We need the suction manifold of a diaphragm pump; it also carries the pump, up to 20 kg. Datum: the pipe axis, midway between the two chambers; x runs to the pipe end, z up.

- Two chamber inlets face down at x = ±148, z = 35. At each, four M8 threads, 20 mm deep, open downwards in the chamber at ±21 in x and ±45.5 in y.
- A valve seat straddles each joint: rim 70 mm across and 7 thick, half on our side, with a 59 x 2 O-ring in its underside. Below the rim it is up to 56 mm across and hangs to 18 mm under the joint.
- A separate pipe flange has a socket tapering from 64.7 mm at x = 228.6 to 60.3 mm at x = 242.6.
- Floor at z = −75, with M12 bolts on a 152.4 mm square.

Acids and waste water, 5 to 60 °C. Leakage behind a shut suction valve can reach 8.4 bar. 5,000 a year.

Pressure, acid and the pump's weight all meet here, and 5,000 a year pays for a mould, so I make tube, pads and feet as one moulding in glass-filled polypropylene. Walls round the liquid are 4 to 4.5 mm. At the wide end the hoop stress is 0.84 × 27.8 / 4.5 = 5 MPa; the corners at the pads will be higher and need a burst test.

One long core forms the bore and leaves by the pipe end, so the tube grows from 58 mm to 64.7 mm. Its end tapers to match the flange's socket, for a spin weld. The gussets stop 1.5 mm short of the flange, which leaves room for burn-off.

Each pad is 26 mm deep and cored out, but a 17 mm column stays round every screw to carry the clamping load. M8 x 40 screws then reach 14 mm into the threads. The feet are hollow wedges, open below, with 14 mm slots open at the ends so that floor bolts can enter from the side.

CAD program (build123d, mm):

```python
"""Inlet manifold."""

from math import radians, sin, sqrt, tan
from build123d import *

CUT = Mode.SUBTRACT
UP = (Align.CENTER, Align.CENTER, Align.MIN)
DRAFT = 0.5
SLOPE = tan(radians(DRAFT))
WALL, RIB, DRY_WALL = 4.5, 3, 2.4
INLET_Z = 75
LOW_SEAM_Z = 110
PORT_X = 148
FLANGE_X = 254
FLANGE_T = 25.4
FLANGE_BACK_X = FLANGE_X - FLANGE_T
SOCKET, SCARF, MELT = 14, 2.2, 1.5
ELBOW_R, ELBOW_X, TUBE_END_X, GUSSET_H = 29, PORT_X + 5, FLANGE_BACK_X + SOCKET, 56
PAD_X, PAD_Y, PAD_R, BARREL_R, PAD_SCREWS = 61, 110, 9, 43.5, (42, 91)
LOW_PAD_H = 26
BLISTER_R = 22
BLISTER_Y = 20
COLUMN_R = 8.5
PAD_RIB_ANGLE = 19
FOOT_PITCH, FOOT_W, FOOT_L, TOE_H, FOOT_SLOT, FOOT_RECESS = 152.4, 52, 196, 10, 14, 28
BALL_D, BALL_LIFT, WELL_R = 44.45, 10, 29
SEAT_R = 35
SEAT_H = 7
SEAT_FLOAT = 0.5
SEAT_BORE = 34
SEAT_LIP_Z = -10
SEAT_ANGLE = 35
LAND_R = WELL_R + 4
BALL_Z = SEAT_LIP_Z - SEAT_BORE / 2 / tan(radians(SEAT_ANGLE)) + BALL_D / 2 / sin(radians(SEAT_ANGLE))


def revolved(*points):
    """A round body about Z from its half section; a third number rounds that corner."""
    with BuildPart() as body:
        with BuildSketch(Plane.XZ) as section:
            Polygon(*[p[:2] for p in points], align=None)
            for r, z, radius in [p for p in points if len(p) == 3]:
                fillet(section.vertices().sort_by_distance((r, z, 0))[0], radius)
        revolve(axis=Axis.Z)
    return body.part


def peg(start, way, d, length, draft=DRAFT):
    """A drafted round boss or cored hole, d across at its start."""
    return Solid.make_cone(d / 2, d / 2 - length * tan(radians(draft)), length, Plane(start, z_dir=way))


def pad_outline(inset=0):
    """The face on which a manifold meets a fluid cover."""
    x, y = PAD_X / 2 - inset, PAD_Y / 2 - inset
    with BuildSketch() as outline:
        Trapezoid(2 * x + 0.4, y, 90 - DRAFT, align=(Align.CENTER, Align.MIN))
        fillet(outline.vertices().group_by(Axis.Y)[-1], PAD_R - inset)
        mirror(about=Plane.XZ)
        Circle(BARREL_R - inset)
    return outline.sketch


def pad_pockets(depth, column_r=COLUMN_R):
    """Coring in a pad, round its well and the four columns that the screws clamp; ribs tie them together and centre the seat."""
    with BuildPart() as pockets:
        with BuildSketch():
            add(pad_outline(RIB))
            Circle(LAND_R, mode=CUT)
            with GridLocations(*PAD_SCREWS, 2, 2):
                Circle(column_r, mode=CUT)
            for angle in (-PAD_RIB_ANGLE, PAD_RIB_ANGLE, 90):
                Rectangle(RIB - 1, PAD_Y - PAD_R, rotation=angle, mode=CUT)
        extrude(amount=depth, taper=DRAFT)
    return pockets.part


def well(depth):
    """The bore behind a pad's face; half a seat floats in its mouth, and seals on the end of its wall."""
    mouth = SEAT_R + SEAT_FLOAT
    return revolved((0, 0), (mouth + 0.3, 0), (mouth, SEAT_H / 2), (WELL_R, SEAT_H / 2),
                    (WELL_R - (depth - SEAT_H / 2) * SLOPE, depth), (0, depth))


def guides(height):
    """Four ribs in a well that guide the ball and lean in to end its lift."""
    gap, stop = BALL_D / 2 + 0.8, BALL_Z + BALL_LIFT + BALL_D / sqrt(2)
    with BuildPart() as ribs:
        with BuildSketch(Plane.XY.offset(SEAT_H / 2)), PolarLocations(WELL_R + 1, 4, 45):
            Rectangle(20, RIB - 0.4, align=(Align.MAX, Align.CENTER))
        extrude(amount=height - SEAT_H / 2, taper=-DRAFT)
        add(revolved((0, 0), (gap + 0.4, 0), (gap, stop - gap), (12, stop - 12), (11, height), (0, height)), mode=CUT)
    return ribs.part


def blister(r, skirt=2):
    """A half ball on z = 0 with a drafted skirt under it."""
    with BuildPart() as bump:
        with BuildSketch(Plane.XZ):
            with BuildLine():
                CenterArc((0, 0), r, 0, 90)
                Polyline((0, r), (0, -skirt), (r + skirt * SLOPE, -skirt), (r, 0))
            make_face()
        revolve(axis=Axis.Z)
    return bump.part


def tube_r(x):
    return ELBOW_R + (x + ELBOW_X) * SLOPE  # the tube tapers with its core


def tube(inset=0):
    """A manifold's tube along X, from its elbow to the flange; with an inset, its bore."""
    return Pos(-ELBOW_X, 0, 0) * Rot(0, -90, 0) * blister(ELBOW_R - inset, ELBOW_X + TUBE_END_X + inset)


def riser(x, seam, pad_h, inset=0):
    """The branch from a pad's face up to the tube's axis; with an inset, the room inside it."""
    r, neck = WELL_R + WALL - inset, tube_r(x) - 0.4 - inset
    with BuildPart() as branch:
        add(revolved((0, 0), (r + 4, 0), (r + 3, pad_h - WALL - 1), (r, pad_h - 2), (neck, seam), (0, seam)))
        if x < 0:
            add(peg((PORT_X - ELBOW_X, 0, seam), (0, 0, -1), 2 * neck - 1, seam - pad_h + WALL, -DRAFT))
    return branch.part


def blisters(pad_h, inset=0):
    return [Pos(0, y, pad_h) * blister(BLISTER_R - inset, 2 + inset) for y in (-BLISTER_Y, BLISTER_Y)]


def manifold_body(seam, pad_h, pad):
    """The tube with two pads, whose faces lie seam below it, and a taper for the flange's weld."""
    r = tube_r(FLANGE_BACK_X)
    with BuildPart() as body:
        add(tube())
        add(Plane.YZ.offset(FLANGE_BACK_X) * revolved((r + SCARF, -SOCKET), (r + SCARF, 2 * SOCKET), (r - 2 * SCARF, 2 * SOCKET)), mode=CUT)
        add([Pos(x, 0, -seam) * part for x in (-PORT_X, PORT_X) for part in (pad, riser(x, seam, pad_h))])
    return body.part


def manifold_port(x, seam, pad_h, ball):
    """All that is hollow in one pad of a manifold."""
    with BuildPart() as coring:
        Box(PAD_Y, PAD_Y, pad_h - DRY_WALL, align=UP)
        if ball:
            add(blisters(pad_h, DRY_WALL))
        add(pad_pockets(seam - WALL), mode=Mode.INTERSECT)
        add(Pos(-x, 0, seam) * tube(), mode=CUT)
    with BuildPart() as room:
        add(riser(x, seam, pad_h, WALL))
        if ball:
            add(blisters(pad_h, WALL))
        Cylinder(BARREL_R, SEAT_H, align=UP)
        add(well(seam), mode=Mode.INTERSECT)
        if ball:
            add(guides(seam), mode=CUT)
        add(coring.part)
        with GridLocations(*PAD_SCREWS, 2, 2):
            add(peg((0, 0, pad_h + 1), (0, 0, -1), 9.5, pad_h + 1, -DRAFT))
    return Pos(x, 0, -seam) * room.part


def foot(inset=0):
    """A wedge foot with two open bolt slots, on z = 0; with an inset, the room inside it."""
    toe, lean = FOOT_L / 2 - inset, 1 if inset else -1
    top, knee = INLET_Z + 14 - 1.2 * inset, TOE_H - 0.4 * inset
    with BuildPart() as wedge:
        with BuildSketch(Plane.YZ):
            Polygon((-toe - 0.2 * lean, 0), (toe + 0.2 * lean, 0), (toe, knee), (23, top), (-23, top), (-toe, knee), align=None)
        extrude(amount=FOOT_W, both=True)
        with BuildSketch():
            Rectangle(FOOT_W - 2 * inset, 2 * FOOT_L)
        extrude(amount=top, taper=DRAFT * lean, mode=Mode.INTERSECT)
        for width, z, taper in ((FOOT_SLOT, 0, -lean), (FOOT_RECESS, TOE_H + 0.5 - 1.2 * inset, -1)):
            with BuildSketch(Plane.XY.offset(z)), GridLocations(0, FOOT_PITCH + 40, 1, 2):
                SlotCenterToCenter(40, width + 2 * inset, rotation=90)
            extrude(amount=INLET_Z if z else TOE_H + 1, taper=taper, mode=CUT)
    return wedge.part


def saddle(x):
    """Fills the undercut between the inlet's tube and the back of a pad."""
    with BuildPart() as fill:
        with BuildSketch():
            SlotCenterPoint((x + BARREL_R, 0), (-ELBOW_X, 0), 2 * tube_r(x + BARREL_R))
        extrude(amount=LOW_SEAM_Z - LOW_PAD_H - INLET_Z, taper=-DRAFT)
        add(peg((x, 0, 0), (0, 0, 1), 2 * BARREL_R + 0.8, LOW_PAD_H), mode=Mode.INTERSECT)
    return fill.part


seam, feet = LOW_SEAM_Z - INLET_Z, [Pos(x * FOOT_PITCH / 2, 0, -INLET_Z) for x in (-1, 1)]
with BuildPart() as pad:
    extrude(pad_outline(), LOW_PAD_H, taper=-DRAFT)
with BuildPart() as inlet:
    with BuildSketch(Plane((FLANGE_BACK_X - MELT, 0, 0))):  # two gussets behind the flange
        Rectangle(20, RIB + 1, align=(Align.MAX, Align.CENTER))
    extrude(amount=GUSSET_H, taper=DRAFT)
    split(bisect_by=Plane((FLANGE_BACK_X - 3, 0, GUSSET_H), z_dir=(3, 0, -1)))
    mirror(about=Plane.XY)
    add([place * foot() for place in feet])
    add([place * foot(inset=3.6) for place in feet], mode=CUT)
    add(manifold_body(seam, LOW_PAD_H, pad.part), rotation=(180, 0, 0))
    add([saddle(-PORT_X), saddle(PORT_X)])
    add(tube(WALL), mode=CUT)
    for x in (-PORT_X, PORT_X):
        add(manifold_port(x, seam, LOW_PAD_H, ball=False), rotation=(180, 0, 0), mode=CUT)

result = inlet.part
```
